40 a year of a guard for a controller board that lies on the floor of a machine, under servo motors. It keeps dropped screws and fingers off the electronics. Datum: the middle of the board's upper face.

- Board: 130 (x) × 150 (y), 1.6 thick, corners rounded to 3.
- It sits on eight M3 threaded posts at x = ±32 and ±59, y = ±42. Screws 25 long come from above and also hold this part. The posts' threads are 9 deep.
- Seven upright 25-pin sockets with their plugs, and a terminal block, fill x = ±55, y = ±34.5. The plugs' hoods begin 13 above the board and must go in and out with the guard in place. The terminal block is only 41 × 10 and 12 high, with its middle at x = −28.5, y = −27; the hoods next to it begin at x = 2 and y = −16.5.
- A USB plug, up to 12 × 12, enters at the middle of the edge at y = 75.
- The motors are 44 above the board.
- Warm, dry air; no load beyond the screws.

Forty a year don't pay for a mould, so the guard is printed, in PETG, which stands the warmth. It is an open box with 2 mm walls, 18 high, with 0.5 mm of play round the board.

The height follows from the screws: 25 − 18 − 1.6 leaves 5.4 mm of thread in the posts. Each screw runs down a pillar 7.4 across that reaches the board, so tightening clamps the board and doesn't bend the top.

The plugs' hoods start lower than the guard's top and have to pass through it. One window of 116 × 74 clears all seven plugs by at least 2.5 mm, and still leaves the pillars standing outside it. A notch 15 wide and 15 high in the end wall admits the USB plug.

Round the terminal block a full window would lie open over 60 × 20.5, and the gaps of 9 and 10 mm at the block's ends would let a fingertip or a dropped M4 screw, 7 across its head, through to the board. So the top is carried on into that corner of the window, as far as x = −0.5 and y = −19, with an opening of 43 × 12 over the block for its wires and a screwdriver. That still leaves the hoods 2.5 mm. The block ends 4 mm below the top's underside, too little for the screw's head to slip past.

The guard is printed upside down, on its top. Walls and pillars then rise straight from the bed, and the notch is open upward, so no supports are needed.

The model, in build123d:

```python
"""Controller cover."""

from build123d import *

CLEAR = {3: 3.4, 4: 4.5, 5: 5.5, 6: 6.6, 8: 9, 12: 13.5}  # clearance holes, by thread
BOARD_W = 130
BOARD_L = 150
BOARD_CORNER = 3
BOARD_POSTS = [(59, 42), (32, 42)]  # in each quarter; a driver reaches them between the motors
BOARD_USB = (0, 75)
BOARD_TERMINAL = (-28.5, -27)
CASE_WALL, CASE_H, CASE_WINDOW = 2, 18, (116, 74)
CASE_SHELF, TERMINAL_WINDOW = (-0.5, -19), (43, 12)  # the top runs on to this corner, round the terminal block
UP = (Align.CENTER, Align.CENTER, Align.MIN)


def both(values):
    return [sign * v for sign in (-1, 1) for v in values]


BOARD_SCREWS = [(x, y) for across, along in BOARD_POSTS for x in both([across]) for y in both([along])]

with BuildPart() as cover:
    with BuildSketch():
        RectangleRounded(BOARD_W + 1 + 2 * CASE_WALL, BOARD_L + 1 + 2 * CASE_WALL, BOARD_CORNER + CASE_WALL)
    extrude(amount=CASE_H)
    with BuildSketch():
        RectangleRounded(BOARD_W + 1, BOARD_L + 1, BOARD_CORNER)
    extrude(amount=CASE_H - CASE_WALL, mode=Mode.SUBTRACT)
    with Locations(*BOARD_SCREWS):
        Cylinder(3.7, CASE_H, align=UP)
        Hole(CLEAR[3] / 2)
    with BuildSketch():
        RectangleRounded(*CASE_WINDOW, 3)
        with Locations(CASE_SHELF):  # keeps screws and fingers out beside the terminal block
            Rectangle(*CASE_WINDOW, align=(Align.MAX, Align.MAX), mode=Mode.SUBTRACT)
        with Locations(BOARD_TERMINAL):  # for its wires and a screwdriver
            Rectangle(*TERMINAL_WINDOW)
    extrude(amount=CASE_H, mode=Mode.SUBTRACT)
    with Locations(BOARD_USB):
        Box(15, 10, CASE_H - CASE_WALL - 1, align=UP, mode=Mode.SUBTRACT)

result = cover.part
```
